In a trailer dolly, a cross tube ends against the inner of an arm's two side plates. This part carries its load on to the outer plate.

Datum: the plates' underside, the middle between them, and the cross tube's axis.

- The plates' facing sides are 100 mm apart. A floor closes them underneath.
- The cross tube is 76 mm wide and 51 high, flush with the underside. This part is centred 26 mm behind its axis.
- Load: up to 2.9 kN vertically.
- A 25 mm wide chain passes above, centred 30 mm outboard. Taut, its underside is 56 mm up at a point 12 mm ahead of the cross tube's axis, and rises rearward at 24°. Its free run is 240 mm; it must hang 15 mm lower without touching.
- An adjusting bar begins 76 mm behind the axis.
- The floor has a drain 30 mm outboard, under this part's centre.
- Made for both arms: 600 a year.

The load goes straight across a 100 mm gap, so a short length of 76.2 × 50.8 × 4.76 tube in S355 fills it. It is as high as the cross tube and sits on the floor.

The chain decides the rest. Over a plain tube, even with its rounded corner, it would have only 8 mm of room. On a 240 mm run, 8 mm of sag needs just 8 × 8² / (3 × 240) = 0.7 mm of slack, so a slightly worn chain would rub. The outboard 38 mm is therefore milled down by 16, across the full width. The gap becomes 21 mm.

That end is now an open channel 34.8 high. With 2.9 kN at the outer plate, it sees 110 N m where the step begins, or about 40 MPa.

Water falls into the open end, so a 10 mm hole in the bottom wall stands over the floor's drain. The left piece is the same one turned half round.

The model, in CadQuery:

```python
"""Arm tube, drawn for the right arm: x points outboard, z up.

The origin is the tube's own centre, 25.4 mm above the plates' underside and 26 mm behind the cross tube's axis.
"""

import cadquery as cq

PLATE = 5
INNER_X, OUTER_X = 337, 442  # inboard faces of the side plates
ARM_GAP = OUTER_X - INNER_X - PLATE
DRAIN = 10
TUBE_W, TUBE_H, TUBE_WALL, TUBE_R = 76.2, 50.8, 4.76, 8  # 3 x 2 x 3/16 in
ARM_TUBE_STEP, ARM_TUBE_DRAIN_X = (38, 16), 30  # the step's length and depth, under the chain; the drain's place outboard

bore = (
    cq.Workplane("XY")
    .box(ARM_GAP, TUBE_W - 2 * TUBE_WALL, TUBE_H - 2 * TUBE_WALL)
    .edges("|X")
    .fillet(TUBE_R - TUBE_WALL)
)
step = (
    cq.Workplane("XY")
    .box(ARM_TUBE_STEP[0], TUBE_W, ARM_TUBE_STEP[1], centered=(False, True, False))
    .translate((ARM_GAP / 2 - ARM_TUBE_STEP[0], 0, TUBE_H / 2 - ARM_TUBE_STEP[1]))
)
drain = (
    cq.Workplane("XY", origin=(ARM_TUBE_DRAIN_X, 0, -TUBE_H / 2))
    .circle(DRAIN / 2)
    .extrude(2 * TUBE_WALL)
)

tube = (
    cq.Workplane("XY")
    .box(ARM_GAP, TUBE_W, TUBE_H)
    .edges("|X")
    .fillet(TUBE_R)
    .cut(bore)
    .cut(step)
    .cut(drain)
)

result = tube
```
